- Seals the bolted lid of an outdoor switch tank that holds SF6 at about air pressure, and at up to 0.5 bar before its relief disc bursts.
- The tank's rim is flat and 30 mm wide, 478 × 498 mm outside. The lid is 4 mm steel sheet.
- Datum: the rim's centre. Twelve M10 studs stand at x = ±225 with y = ±78 and ±234, and at x = ±75 with y = ±234 (mm).
- Round each stud lies a steel stop ring, 16 mm outside and 3.2 mm high, which sets the gap between rim and lid.
- The lid's stud holes are open to the air, so gas must not reach them.
- The lid must close the joint between studs up to 156 mm apart.
- Sun, rain and −30 to +55 °C; IP65.
- One per switch, 2,000 a year.

The joint has to stay tight under a thin lid with few studs. EPDM stands sun, rain and −30 °C. Die-cutting the frame whole from 4 mm sheet leaves no joint in it that could leak.

- **Squeeze:** at the studs the stop rings hold the gap at 3.2 mm, so the rubber there is pressed by 20%, however hard the nuts are tightened. Midway between studs the rubber bows the lid up by roughly 0.3 mm, which leaves about 12%; at some 10 bar it still presses far harder than the gas.
- **Band, 10 mm wide:** the force needed grows with the width, and between studs the 4 mm lid has to supply it. A narrow band in a soft grade of 50 Shore A keeps that force low.
- **Ears, 26 mm across:** the stop rings need 16 mm holes, which would cut a 10 mm band in two. Each ear leaves 5 mm of rubber round the hole, so the seal passes inside every stud.
- **Fit:** band and ears follow the studs' line and stay within the 30 mm rim.

The part in OpenSCAD (millimetres):

```openscad
// Lid gasket.

$fn = 96;

GASKET_SHEET = 4;
LID_STOP = 16;
LID_BAND = [10, 26, 10];  // width, ear, corner
STUD_X = 225;
STUD_Y = 234;
LID_STUDS = [
    for (j = [-3, -1, 1, 3], i = [-3, -1, 1, 3])
        if (abs(i) == 3 || abs(j) == 3) [STUD_X * i / 3, STUD_Y * j / 3]
];

module discs(d, places) {
    for (p = places)
        translate(p) circle(d = d);
}

module rounded_rectangle(x, y, r) {
    offset(r = r) square([x - 2 * r, y - 2 * r], center = true);
}

// A band along the line of the studs, with an ear round each.
module stud_gasket(studs, stop, width, ear, corner) {
    x = max([for (s = studs) s[0]]);
    y = max([for (s = studs) s[1]]);
    linear_extrude(GASKET_SHEET)
        difference() {
            union() {
                difference() {
                    rounded_rectangle(2 * x + width, 2 * y + width, corner + width / 2);
                    rounded_rectangle(2 * x - width, 2 * y - width, corner - width / 2);
                }
                discs(ear, studs);
            }
            discs(stop, studs);
        }
}

stud_gasket(LID_STUDS, LID_STOP, LID_BAND[0], LID_BAND[1], LID_BAND[2]);
```
